- Cross member of a shelf that carries a robot's control cabinet; it also holds the cables under the cabinet.
- Two steel arms, 50 mm wide and 100 mm high, run backward with their middles at x = ±337. The bar ties them together for good and must not stand above or below them.
- Six cable brackets sit on top at x = −230, −110, 30, 90, 165 and 240. Each foot is 50 mm long across the bar and has two M6 screws 30 mm apart in that direction. There is no access from below for nuts.
- Pull on a bracket: up to 200 N. The cabinet's weight goes into the arms.
- Indoors, painted with the shelf; 60 a year.

The arms' inner faces are 624 mm apart, and that is the bar's length: sawn square and welded between them. A standard hollow section in S355 needs no other shaping and resists twist if one arm is loaded more than the other.

Its height is 100 mm, flush with the arms. The width follows from the brackets. An 80 mm section with 12 mm corners has 56 mm of flat top, enough for a 50 mm foot; on a 50 mm section like the arms' the feet would overhang the round corners.

Since nuts can't be reached, the twelve M6 holes are tapped straight into the top wall. The wall is 6 mm, so the thread is as long as the screw is thick, which is ample for 200 N.

The model, in CadQuery:

```python
"""Shelf bar."""

import cadquery as cq

BRACKET_SCREWS = (-15, 15)  # foot of a cable bracket
SHELF_WIDE = 50
wide, high, wall = 80, 100, 6
SHELF_X = 337
SHELF_TIES = (-230, -110, 90, 240, 30, 165)  # cable brackets under the cabinet
length = 2 * SHELF_X - SHELF_WIDE

bore = (
    cq.Workplane("XY")
    .box(length, wide - 2 * wall, high - 2 * wall)
    .edges("|X")
    .fillet(wall)
)

bar = (
    cq.Workplane("XY")
    .box(length, wide, high)
    .edges("|X")
    .fillet(2 * wall)
    .cut(bore)
)

# M6 screws of the cable brackets, through the top wall
bar = (
    bar.copyWorkplane(cq.Workplane("XY", origin=(0, 0, high / 2)))
    .pushPoints([(x, y) for x in SHELF_TIES for y in BRACKET_SCREWS])
    .hole(6, 9)
)

result = bar
```
